In a drum pedal, a plastic roller on the end of a zinc rocker arm carries the return spring, and this piece is the roller's axle and its fixing. Distances run outward from the arm's face. A 1 mm steel washer lies on that face. The roller has a 7.25 mm bore from 1.15 to 7.35 mm, then a recess 8.6 mm wide and 2.3 mm deep that is there to hide whatever retains it. It must turn freely. The arm is 6.5 mm thick with an M5 thread right through, and the post passes 1.5 mm behind it. The spring pulls across the axis at 5 mm, with up to 115 N, and rises and falls with each stroke. Fitting is from the outer side only. The pedal is built 30,000 times a year.

One shoulder screw does both jobs. I cold-head it in C10C steel, roll the thread and nickel plate it, which wastes little metal at this volume.

The journal is 7 mm in diameter, 0.25 mm under the roller's bore, and 6.5 mm long against the roller's 6.2 mm. Tightening therefore clamps the shoulder on the washer and leaves the roller 0.3 mm of end play.

The head is 8.2 mm across and 2.2 mm high, so it sits in the recess about flush with the roller's end. It has a plain slot, 1 mm wide and 1.1 mm deep, since a tool can only come from outside.

The M5 shank is 7.2 mm long. It passes the washer, fills 6.2 mm of the arm and stops 0.3 mm short of the back, clear of the post. At the arm's face the spring bends it with 115 N × 5 mm, or 90 MPa on the 4.02 mm thread root. Tightening alone won't hold the screw against a pull that rises and falls with each stroke: it can back out and let the roller and spring go. The M5 thread therefore gets medium-strength thread locker at fitting, of a grade that sets on nickel and zinc, and kept off the journal so that the roller still turns.

The model, in OpenSCAD:

```openscad
// Roller screw. z runs outward from the shoulder, which lies on the washer, 1 mm out from the arm's face.

$fn = 96;

ARM_T = 6.5;
WASHER_T = 1;
JOURNAL_D = 7;
JOURNAL_L = 6.5;
SCREW_HEAD_D = 8.2;
SCREW_HEAD_H = 2.2;
SLOT_W = 1;
SLOT_H = 1.1;
ROLLER_THREAD = WASHER_T + ARM_T - 0.3;  // fitted with medium-strength thread locker, none on the journal

eps = 0.01;

module roller_screw_profile(thread = 5) {
    top = JOURNAL_L + SCREW_HEAD_H;
    tip = -ROLLER_THREAD;
    polygon([
        [0, tip],
        [thread / 2 - 0.3, tip],
        [thread / 2, tip + 0.4],
        [thread / 2, 0],
        [JOURNAL_D / 2, 0],
        [JOURNAL_D / 2, JOURNAL_L],
        [SCREW_HEAD_D / 2, JOURNAL_L],
        [SCREW_HEAD_D / 2, top - 0.3],
        [SCREW_HEAD_D / 2 - 0.3, top],
        [0, top]
    ]);
}

module slot() {
    translate([-(SCREW_HEAD_D + 1) / 2, -SLOT_W / 2, JOURNAL_L + SCREW_HEAD_H - SLOT_H])
        cube([SCREW_HEAD_D + 1, SLOT_W, SLOT_H + eps]);
}

module screw() {
    difference() {
        rotate_extrude() roller_screw_profile();
        slot();
    }
}

screw();
```
